Inside the right arm of a waiter figure runs the member that carries half of its tray. The datum is the shoulder's upright axis; heights are from the floor, and "ahead" is measured in the arm's own plane, which swings 12° inward from straight ahead.

At the top it is held in an upright sleeve with a 20.5 bore, from 1,066 to 1,146 high. An M6 bolt crosses this at 1,098, pointing straight ahead of the robot, not along the arm. At the far end a printed hand with a level bore at 932 slips over it, and two upright M6 screws, 368 and 477 ahead, tie it to the tray's mounts.

The arm's cover leaves room from 837 to 892 high at 170 ahead, and from 871 to 921 at 255 ahead; nothing may hang below 800.

Design case, a guest leaning on the middle of a full tray's front edge: 299 N down at the front screw, 140 N up at the rear one. Indoors, 150 a year.

The sleeve's bore settles the outside at 20, so wall and steel must do the rest. The moment at the shoulder is 299 x 0.477 − 140 x 0.368 = 91 N m. A 3 wall gives a section modulus of 597 mm³ and 152 MPa. If the whole moment reached the 6.2 bolt hole, where about 350 mm³ remain, it would be 260 MPa. That is too much for S235, so I take S355, bent cold and zinc plated.

The tube drops from 1,144 and turns forward through a bend of 40 radius, whose underside stays at 810. The forearm rises at 20°, which keeps it in the middle of the cover: its axis is 865 high at 170 ahead and 896 at 255. A second bend, also of 40 radius, levels it at 932 for the hand, and it ends at 490.

The bolt hole is drilled 12° out of the arm's plane, so the bolt sets the arm's inward swing. Two 6.6 holes take the tray's screws.

The part in build123d (millimetres):

```python
"""Right arm tube."""

import math
from build123d import *

ARM_TURN = 12
BEAM_Z = 1112
BEAM_H = 30
BEAM_TOP = BEAM_Z + BEAM_H
ARM_TUBE, ARM_TUBE_WALL, ARM_BEND_R, TUBE_TOP, ELBOW_Z, FOREARM_RISE, PALM_Z, TUBE_TIP_Y = 20, 3, 40, BEAM_TOP + 2, 803, 20, 932, -490
SHOULDER_BOLT_Z = 1098
WRIST_BEND_Y = -(PALM_Z - ELBOW_Z) / math.tan(math.radians(FOREARM_RISE))
BUFFER_YS = (-368, -477)
CLEAR = {3: 3.4, 4: 4.5, 5: 5.5, 6: 6.6, 8: 9}


def facing(origin, normal):
    """A plane that looks along a normal, with its y axis upward."""
    return Plane(origin, Vector(0, 0, 1).cross(Vector(normal)), normal)


def holes(plane, spots, d, depth=30):
    """Round holes square to a plane, as far before it as behind it."""
    return [Solid.make_cylinder(d / 2, 2 * depth, Plane(plane.from_local_coords((x, y, -depth)), plane.x_dir, plane.z_dir)) for x, y in spots]


def drilled(table):
    return [tool for row in table for tool in holes(*row)]


def arm_tube_holes(side):
    """The shoulder bolt points straight ahead of the robot, and so sets the arm's turn."""
    ahead = Vector(0, -1, 0).rotate(Axis.Z, side * ARM_TURN)
    return [(facing(ahead * (ARM_TUBE / 2) + Vector(0, 0, SHOULDER_BOLT_Z), ahead), [(0, 0)], 6.2, 24), (Plane.XY.offset(PALM_Z + ARM_TUBE / 2), [(0, y) for y in BUFFER_YS], CLEAR[6], 24)]


side = -1

with BuildPart() as tube:
    with BuildLine(Plane.YZ):
        FilletPolyline((0, TUBE_TOP), (0, ELBOW_Z), (WRIST_BEND_Y, PALM_Z), (TUBE_TIP_Y, PALM_Z), radius=ARM_BEND_R)
    with BuildSketch(Plane.XY.offset(TUBE_TOP)):
        Circle(ARM_TUBE / 2)
        Circle(ARM_TUBE / 2 - ARM_TUBE_WALL, mode=Mode.SUBTRACT)
    sweep()
    add(drilled(arm_tube_holes(side)), mode=Mode.SUBTRACT)

result = tube.part
```
